On a lifting carriage, two parallel plates pass either side of a mast. A screw beside the mast drives them through a flanged nut. This part joins the nut to both plates.

Taking the screw's axis as datum:
- The plates' inner faces are 50 mm either side. Each has two M5 clearance holes, 22 mm to either side of the axis, at one height.
- The nut's flange is 56 mm across, with four M5 holes on a 43 mm circle, at 45 degrees to the plates. It sits on top of this part.
- The screw is 14 mm in diameter and must pass freely.
- The mast's face is 38 mm away, and the part slides along it without touching.
- Force: 1,000 N up or down, nearly all of it through one plate, which carries the working head. The other plate carries only its own guides.

Four a year; the hall is dry.

Both plates hang on this one block, so it must sit square between them. It is milled from 6061-T6, 100 mm long to fill the gap, 58 mm wide to carry the 56 mm flange, and 30 mm high. On the mast's side that leaves 38 − 29 = 9 mm.

The M5 holes under the flange are 13 mm deep, with core holes to 15.4 mm, and end well inside the block. At the bore, (58 − 18) × 30² / 6 = 6,000 mm³ meets at most 1,000 N × 50 mm = 50 N m from the loaded plate, only 8 MPa.

Lifting pulls on the four flange screws, which would be 250 N each if the load were central. But it hangs 50 mm off the axis and tips the block about the flange's far edge, 28 mm beyond the axis. The two screws towards the loaded plate, 15 mm off the axis, then carry at most 1,000 N × 78 mm / (2 × 43 mm) = 910 N each, or 64 MPa in an M5, still low. Two M5 threads in each end face, at mid-height, hold the plates. The two at the loaded plate carry 500 N each, which is 35 MPa of shear over a screw's 14.2 mm². The 18 mm bore leaves 2 mm all round the screw. It needs no coat indoors.

CAD program (build123d, mm):

```python
"""Lift nut bridge."""

import math
from build123d import *

def pair(a, middle=0):
    return (middle - a, middle + a)


def polar(radius, angle):
    return (radius * math.cos(math.radians(angle)), radius * math.sin(math.radians(angle)))


def bolt_circle(d):
    return [polar(d / 2, angle) for angle in range(45, 360, 90)]


PITCH = {3: 0.5, 4: 0.7, 5: 0.8, 6: 1, 8: 1.25, 10: 1.5}
LEAD_IN = 0.5
FACE = 80
LIFT_NUT_HOLES = bolt_circle(43)
SLIDER_PAD = 10
CARRIAGE_IN = FACE / 2 + SLIDER_PAD
BRIDGE_L = 58
BRIDGE_T = 30
BRIDGE_BORE = 18
BRIDGE_TAP = 13
BRIDGE_SCREWS = pair(22)
UP, DOWN, OUT, IN, BACK, FRONT = (Vector(v) for v in ((0, 0, 1), (0, 0, -1), (1, 0, 0), (-1, 0, 0), (0, 1, 0), (0, -1, 0)))
STANDING = (Align.CENTER, Align.CENTER, Align.MIN)


def brick(x0, x1, y0, y1, z0, z1, mode=Mode.ADD):
    with Locations(((x0 + x1) / 2, (y0 + y1) / 2, (z0 + z1) / 2)):
        Box(abs(x1 - x0), abs(y1 - y0), abs(z1 - z0), mode=mode)


def disc(d, z0, z1, mode=Mode.ADD, at=((0, 0),)):
    with Locations(*[(x, y, min(z0, z1)) for x, y in at]):
        Cylinder(d / 2, abs(z1 - z0), align=STANDING, mode=mode)


def bore(d, z0, z1, at=((0, 0),)):
    disc(d, z0, z1, Mode.SUBTRACT, at)


def seat(d, top, deep, at=((0, 0),)):
    """A bore from above with its lead-in."""
    bore(d, top - deep, top, at)
    with Locations(*[(x, y, top - LEAD_IN) for x, y in at]):
        Cone(d / 2, d / 2 + LEAD_IN, LEAD_IN, align=STANDING, mode=Mode.SUBTRACT)


def core(size):
    return {8: 6.8}.get(size, size - PITCH[size])


def core_depth(size, deep):
    return deep + 3 * PITCH[size]


def tapped(points, normal, size, deep):
    """Blind threads in a face that looks along normal."""
    with Locations(*[Plane(point, z_dir=normal) for point in points]):
        Hole(size / 2, deep)
        Hole(core(size) / 2, core_depth(size, deep))


with BuildPart() as bridge:
    brick(*pair(BRIDGE_L / 2), *pair(CARRIAGE_IN), 0, BRIDGE_T)
    fillet(bridge.edges().filter_by(Axis.Z), 1)
    seat(BRIDGE_BORE, BRIDGE_T, BRIDGE_T)
    tapped([(x, y, BRIDGE_T) for x, y in LIFT_NUT_HOLES], UP, 5, BRIDGE_TAP)
    for way in (FRONT, BACK):
        tapped([(x, way.Y * CARRIAGE_IN, BRIDGE_T / 2) for x in BRIDGE_SCREWS], way, 5, BRIDGE_TAP)

result = bridge.part
```
